Two of these a year give a small indoor fighting robot its grip on a smooth painted floor.

- Hub: Ø30 mm, 17.5 wide, with a groove round its middle whose centre is 8.25 mm from the hub's inner face. The groove is 0.5 deep, 4 wide at the bottom and 6 at the mouth.
- The chassis wall is 2.3 mm inboard of the hub's inner face, and the body's front box begins 26 mm ahead of the axle.
- Speed: at least 1 m/s at 600 rpm.
- Load: 0.48 N on each wheel. The drive can give 0.033 N m, more than the floor will hold, so grip decides the push.
- It must stay on in a shove and come off by hand, since it covers the hub's fixing screw.

At 600 rpm, 1 m/s needs a diameter of at least 32 mm. I mould the tyre at 37, which gives at least 1.16 m/s and keeps well clear of the box ahead.

Soft silicone suits a smooth floor and a light wheel. It is cured in a shut two-part mould that parts at the tread's edge, with two core plugs that meet under the bead.

No glue is allowed if it is to come off by hand, so the fit does the holding. The bore is 28.8 mm, and the 30 mm hub stretches it by 4%; the tread then grows to about 38 mm. A bead 0.5 mm high drops into the hub's groove and keeps the tyre from walking sideways.

The tyre is 16.5 mm wide and 4.1 thick, with 0.6 mm radii at the tread's edges.

CAD program (FreeCAD, mm):

```python
"""Tyre."""

import FreeCAD as App
import Part
from FreeCAD import Vector

TYRE_D, TYRE_W, TYRE_EDGE_R = 37, 16.5, 0.6
TYRE_BORE = 28.8  # drawn as moulded; the rim stretches it 4%, and the tread grows by 1 mm
BEAD_W, BEAD_H = 4, 0.5


def bead(radius):
    """The section of the tyre's bead and the hub's groove, as (r, z) points on that radius."""
    low, high = (TYRE_W - BEAD_W) / 2, (TYRE_W + BEAD_W) / 2
    return [(radius, low - 2 * BEAD_H), (radius - BEAD_H, low), (radius - BEAD_H, high), (radius, high + 2 * BEAD_H)]


points = [(TYRE_BORE / 2, 0), (TYRE_D / 2, 0), (TYRE_D / 2, TYRE_W), (TYRE_BORE / 2, TYRE_W), *reversed(bead(TYRE_BORE / 2))]
section = Part.Face(Part.makePolygon([Vector(r, 0, z) for r, z in points + points[:1]]))
tyre = section.revolve(Vector(0, 0, 0), Vector(0, 0, 1), 360)
rims = [e for e in tyre.Edges if isinstance(e.Curve, Part.Circle) and abs(e.Curve.Radius - TYRE_D / 2) < 1e-6]
tyre = tyre.makeFillet(TYRE_EDGE_R, rims)

result = tyre
Part.show(result)
```
